- Guards the opening where an operator fits a crank, and guides a locking plate behind it.
- Datum: the screw's axis and the flat steel face that the part sits on.
- The face is 8 mm thick, with M4 threads 33.5 mm to the left and right of the axis.
- The locking plate, 56 mm wide and 5 mm thick, slides 14 mm up and down against the face. Raised, it reaches 31 mm above the axis and 64 mm below. It must not tip forward or sideways.
- The crank's nose is 22 to 23 mm outside. The screw's square ends 6 mm in front of the face.
- Four screw heads around the part come within 42 mm of the axis.
- Knocks from the crank; indoor dust; 1,000 a year.

A ring 80 mm across stays 2 mm inside the surrounding screw heads. It is 12 mm high, so the screw's square ends 6 mm below its front and is shielded from knocks. The 33 mm bore leaves 5 mm or more all round the crank's nose.

The plate runs in a channel milled straight across the back, 56.6 mm wide and 5.6 mm deep. That is 0.3 mm of play on each side, and 6.4 mm of steel remains in front to keep the plate from tipping.

The channel leaves a land 11.7 mm wide at each side, just enough for an M4 countersunk screw. The sunk heads leave nothing for the crank to catch, and the front edges have 1 mm chamfers. A 10 mm notch runs up from the bore to 28 mm above the axis.

It is turned from 11SMnPb30 bar, then milled and drilled.

The model, in CadQuery:

```python
"""Collar. Guards the crank's opening; the locking plate slides in the channel in its back."""

import cadquery as cq

PLATE = 5
CUT_PLAY = 0.3
EDGE = 1
CLEAR = {4: 4.5, 5: 5.5, 6: 6.6, 8: 9, 10: 11}  # ISO 273 clearance holes
COLLAR_D, COLLAR_H, COLLAR_BORE, COLLAR_SCREW_XS, COLLAR_SINK = 80, 12, 33, (-33.5, 33.5), 9
KEYWAY_W, KEYWAY_TOP = 10, 28
LOCK_W = 56
UP = (True, True, False)

keyway = (
    cq.Workplane("XY")
    .center(0, KEYWAY_TOP / 2)
    .slot2D(KEYWAY_TOP, KEYWAY_W, 90)
    .extrude(COLLAR_H)
)
channel = cq.Workplane("XY").box(
    LOCK_W + 2 * CUT_PLAY, COLLAR_D, PLATE + 2 * CUT_PLAY, centered=UP
)

collar = (
    cq.Workplane("XY")
    .circle(COLLAR_D / 2)
    .circle(COLLAR_BORE / 2)
    .extrude(COLLAR_H)
    .faces(">Z")
    .edges()
    .chamfer(EDGE)
    .cut(keyway)
    .cut(channel)
    .faces(">Z")
    .workplane(origin=(0, 0, COLLAR_H))
    .pushPoints([(x, 0) for x in COLLAR_SCREW_XS])
    .cskHole(CLEAR[4], COLLAR_SINK, 90)
)

result = collar
```
